This part holds the outer bearing of a track sprocket's shaft on an underwater crawler, and passes the track's pull into the frame. Positions are aft of and up from the sprocket axis, and outboard from the reducer's middle plane.

- Bearing: a two-bolt FL207 flange housing, 160 x 90, with M12 bolts 130 apart on a level line. Its seat is 135 outboard. The shaft is 35 mm at most.
- Frame tubes: one butts on the inboard face and one lies along the outboard face. Both cover 62 to 102 aft and 25 to 85 up.
- Behind the part, a reducer is held by four M8 hexagon bolts at 44 aft or forward and 44 up or down. A socket must reach them from outboard.
- Load: the track pulls the shaft aft at 195 outboard, with up to 8680 N.
- Silt and water. 240 a year.

The pull arrives at the shaft and has to leave at two tubes that lie higher and further aft. A plate no larger than the bearing's flange would not reach them, so this one widens aft into a gusset that rises to 85, the full height of the tubes.

It is 8 mm S355, laser cut and painted with the track frame. One flat blank gives the bearing's seat, the gusset and all the holes.

Forward of the shaft the outline narrows round the front bolt. That leaves both forward reducer bolts in the open, and the lower aft one lies below the edge. The gusset covers only the upper aft bolt, so it has a 20 mm hole there for the socket. About 29 mm of plate remains between that hole and the shaft's.

The shaft passes through 46 mm, well clear of its 35 mm journal. The bearing's bolt holes are 13.5 mm.

The part in OpenSCAD (millimetres):

```openscad
// Bearing plate. About the sprocket axis, x aft and y up; z = 0 is the middle of its thickness, 131 outboard. Takes an FL207 flange housing. A socket wrench reaches the side bolt behind it through its gusset.

$fn = 192;

SPROCKET_X = -440;
PLATE = 8; // thickness
WALL_END = -338;
BEAM = [40, 60, 2, 4];
BEAM_H = 55;
SHAFT_WAY = 46;
SOCKET_WAY = 20;
SIDE_PCD = 125;
FL_W = 90;
FL_BOLTS = 130;
CLEAR_12 = 13.5;
BEAM_TOP = BEAM_H + BEAM[1] / 2;

function ring_of(diameter, count, first = 0) =
    [for (k = [0 : count - 1]) diameter / 2 * [cos(first + 360 * k / count), sin(first + 360 * k / count)]];

SIDE_BOLTS = ring_of(SIDE_PCD, 4, 45);

module holes(d, spots) {
    for (spot = spots) translate(spot) circle(d = d);
}

// A convex polygon, its corners rounded.
module outline(points, radius = 0) {
    offset(r = radius) offset(delta = -radius) polygon(points);
}

// The outline that a belt takes round circles [x, y, r].
module belt_round(circles) {
    hull()
        for (c = circles) translate([c[0], c[1]]) circle(r = c[2]);
}

TRAY_END = WALL_END - SPROCKET_X;
BEARING_BOLTS = ring_of(FL_BOLTS, 2);

knee = TRAY_END - BEAM[0];

linear_extrude(height = PLATE, center = true)
    difference() {
        union() {
            belt_round([[-FL_BOLTS / 2, 0, 15], [0, 0, FL_W / 2 - 5]]);
            outline([[0, 5 - FL_W / 2], [TRAY_END, -12], [TRAY_END, BEAM_TOP], [knee, BEAM_TOP], [0, FL_W / 2 - 5]], 3);
        }
        circle(d = SHAFT_WAY);
        holes(CLEAR_12, BEARING_BOLTS);
        holes(SOCKET_WAY, [SIDE_BOLTS[0]]);
    }
```
